Engine noise must be damped inside a hollow steel door leaf. The lining lies against the back of the leaf's outer skin.

Across the leaf, sizes run from the hinge axis toward the free edge; heights are from the leaf's middle.

- The leaf's inside runs from 5 to 755 mm across and is 2,138 mm high. Its bends have a 4 mm inside radius. Behind the skin there are 62 mm to the back lip. Two cross rails, already fixed on behind that lip, span the leaf near its top and bottom.
- The back lip covers the first 25 mm, and the lining must go in past it.
- Hinge screws, 4.8 mm thick, stand inward at 26 mm.
- A latch passes through at 669 mm, mid-height. Its ring nut is 116 mm across and is tightened from inside.
- The door is opened by hand, so weight matters.
- 1,200 a year.

Foam absorbs sound and adds little weight to a leaf moved by hand. A plain slab is sawn from stock, and one hole is routed through it.

The slab is 50 mm thick, which leaves 12 mm free in front of the lip. It starts at 31 mm, past the lip and clear of the hinge screws. The foam is bowed to slip its ends behind the two cross rails. It ends at 729 mm. At 2,128 mm high it stops 5 mm short of the leaf's inside at top and bottom, beyond the 4 mm bends.

The latch hole is 120 mm across, 2 mm clear all round the ring nut. At 669 + 60 = 729 mm it just reaches the slab's free edge, so the foam is feather-thin there and may tear open. That does no harm, since the slab is glued over its whole face.

The model, in build123d:

```python
"""Narrow leaf lining.

The hinge axis is at x = 0, y = 0. The free edge lies toward -x, and the back of the outer skin is at y = 9.
"""

from build123d import *

SHEET = 2  # 14 gauge
OPENING_H = 2150
LINING_T = 50
LINING_EDGE = 25
DOOR_GAP = 3
DOOR_H = OPENING_H - 8
DOOR_D = 66
LEAF_W = {1: 807, -1: 754}  # by hand: hinged at the left, at the right
HINGE_OUT = 7
HINGE_HOLES = [(26, -22), (26, 22)]
DOOR_BACK = HINGE_OUT + DOOR_D
LATCH_EDGE = 88
DISH_D = 120
ADD, CUT = Mode.ADD, Mode.SUBTRACT
UP = (0, 0, 1)
FRONT = (1, 0, 0)
LEFT = (0, 1, 0)
PLANES = {"x": Plane.YZ, "y": Plane.XZ, "z": Plane.XY}
AXES = {"x": Vector(FRONT), "y": Vector(LEFT), "z": Vector(UP)}


def level(axis, at):
    """The sketch plane across an axis; its coordinates are the other two, in the order x, y, z."""
    return Plane(AXES[axis] * at, PLANES[axis].x_dir, PLANES[axis].z_dir)


def block(x0, x1, y0, y1, z0, z1, mode=ADD):
    with Locations(((x0 + x1) / 2, (y0 + y1) / 2, (z0 + z1) / 2)):
        Box(abs(x1 - x0), abs(y1 - y0), abs(z1 - z0), mode=mode)


def rounds(axis, centres, d, start, end, mode=ADD, bore=0):
    """Round bosses or tubes along an axis."""
    with BuildSketch(level(axis, min(start, end))) as sketch:
        with Locations(*centres):
            Circle(d / 2)
            if bore:
                Circle(bore / 2, mode=CUT)
    extrude(sketch.sketch, abs(end - start), dir=AXES[axis], mode=mode)


def holes(axis, centres, d, start, end):
    rounds(axis, centres, d, start, end, CUT)


def latch_x(hand):
    return hand * (DOOR_GAP + LEAF_W[hand] - LATCH_EDGE)


def leaf_lining(hand):
    skin = HINGE_OUT + SHEET
    with BuildPart() as slab:
        block(HINGE_HOLES[0][0] + 5, LEAF_W[hand] - LINING_EDGE, skin, skin + LINING_T, 7 - DOOR_H / 2, DOOR_H / 2 - 7)
        holes("y", [(abs(latch_x(hand)), 0)], DISH_D, 0, DOOR_BACK)
    return slab.part


piece = leaf_lining(-1)
plane = Plane.YZ

with BuildPart() as other:
    add(piece)
    mirror(about=plane, mode=Mode.REPLACE)

result = other.part
```
